This bar is what an indoor tugger touches first when it creeps into something at 0.2 m/s.

- Datum: x = 0 at the face of the fixed beam behind it, y = 0 on the vehicle's centreline, z = 0 on the floor.
- Two rods carry it. Their outer ends lie at x = 76, y = ±62, z = 78 mm, and are tapped M6.
- Springs of 22 mm outside diameter press on its back round the rods, with 69 N in all at full stroke.
- Inside the springs, the rods' guides stand out 25 mm from the beam's face.
- It moves 50 mm inward and must then stop against the beam, whose face is 410 mm wide and reaches from z = 52 to 230.
- An obstacle sensor looks out above z = 123.
- Worst push: 192 N at either end of the bar.
- People may brush against it.
- Volume: 600 a year.

A push on the bar's end bends it about the nearer rod, so a flat strip won't do. I fold a shallow tray from 2 mm DC01, 396 mm long and 70 mm high, with 25 mm flanges above and below. At the end, 192 N acts 136 mm beyond the rod: 26 N m, or about 40 MPa in that channel.

The end flaps are deeper, 28 mm. With the front face at x = 78 mm they reach back to x = 50 mm, so they meet the beam after exactly 50 mm. The bar's back is then at x = 26 mm, 1 mm clear of the rods' guides. No separate stops are needed.

The bar covers z = 35 to 105 mm, low enough for feet and clear of the sensor's view. Two 6.6 mm holes take the rods' screws.

Laser cutting and four bends suit 600 a year without tooling. The corners are relieved for folding. Cut edges are broken by brushing, and the bar is powder coated.

CAD program (build123d, mm):

```python
"""Bumper bar. Here x = 0 is the middle of the vehicle, 537 mm behind the beam's face; y and z are the brief's."""

from build123d import *

BEAM_T = 2
BEAM_X = 537
BUMPER_X, BUMPER_Y, BUMPER_Z, BUMPER_TRAVEL = 615, 198, (35, 105), 50
ROD_Y = 62
ROD_Z = 78
CENTRED = (Align.CENTER, Align.CENTER)
UP = (*CENTRED, Align.MIN)
X, Y, Z = Vector(1, 0, 0), Vector(0, 1, 0), Vector(0, 0, 1)
SIDES = (-1, 1)


def at(point, z=Z, x=None):
    """A place whose z axis, and x axis if given, point these ways."""
    z = Vector(z)
    return Plane(Vector(point), x or (Y if abs(z.X) > 0.9 else X), z).location


def outline(*corners):
    """A face through corners (x, y) or (x, y, radius)."""
    face = Face(Wire.make_polygon([c[:2] for c in corners]))
    for c in corners:
        if len(c) > 2 and c[2]:
            face = face.fillet_2d(c[2], [face.vertices().sort_by_distance((*c[:2], 0))[0]])
    return face if face.normal_at().Z > 0 else -face


def bent(t, *line):
    """The section of sheet t thick that lies to the left of a line of corners, bent to an inside radius of 1 t, or 1.25 t from 3 mm."""
    r = t if t < 3 else 1.25 * t
    points = [Vector(p) for p in line]
    ways = [(b - a).normalized() for a, b in zip(points, points[1:])]
    near, far = [], []
    for p, a, b in zip(points, [ways[0], *ways], [*ways, ways[-1]]):
        q = p + Z.cross(a + b) * (t / (1 + a.dot(b)))
        turn = round(a.cross(b).Z, 6)
        near.append((p.X, p.Y, turn and (r + t if turn > 0 else r)))
        far.append((q.X, q.Y, turn and (r if turn > 0 else r + t)))
    return outline(*near, *far[::-1])


def drilled(diameter, depth, points, way=-Z):
    """Plain holes that start at the points and run that way."""
    return [Solid.make_cylinder(diameter / 2, depth, Plane(Vector(p), z_dir=way)) for p in points]


def pan(length, width, height, t, ends=None, seam=0.3):
    """A folded tray on z = 0 with relieved, open corners; ends: the height of the walls across x, and seam: how far they stay from the others."""
    ends, corner = ends or height, (2 if t < 3 else 2.25) * t + 1
    with BuildPart() as tray:
        extrude(Plane.XZ * bent(t, (-length / 2, ends), (-length / 2, 0), (length / 2, 0), (length / 2, ends)), width / 2 - corner, both=True)
        extrude(Plane.YZ * bent(t, (-width / 2, height), (-width / 2, 0), (width / 2, 0), (width / 2, height)), length / 2 - corner, both=True)
        with Locations(*[(s * (length - t) / 2, 0, corner) for s in SIDES]):
            Box(t, width - 2 * t - 2 * seam, ends - corner, align=UP)
        with Locations(*[(0, s * (width - t) / 2, corner) for s in SIDES]):
            Box(length - 2 * t - 0.6, t, height - corner, align=UP)
    return tray.part


low, high = BUMPER_Z
with BuildPart() as bar:  # its end flaps stop against the beam
    add(at((BUMPER_X, 0, (low + high) / 2), -X, Y) * pan(2 * BUMPER_Y, high - low, 25, BEAM_T, BUMPER_X - BEAM_X - BUMPER_TRAVEL))
    add(drilled(6.6, BEAM_T, [(BUMPER_X, s * ROD_Y, ROD_Z) for s in SIDES], -X), mode=Mode.SUBTRACT)

result = bar.part
```
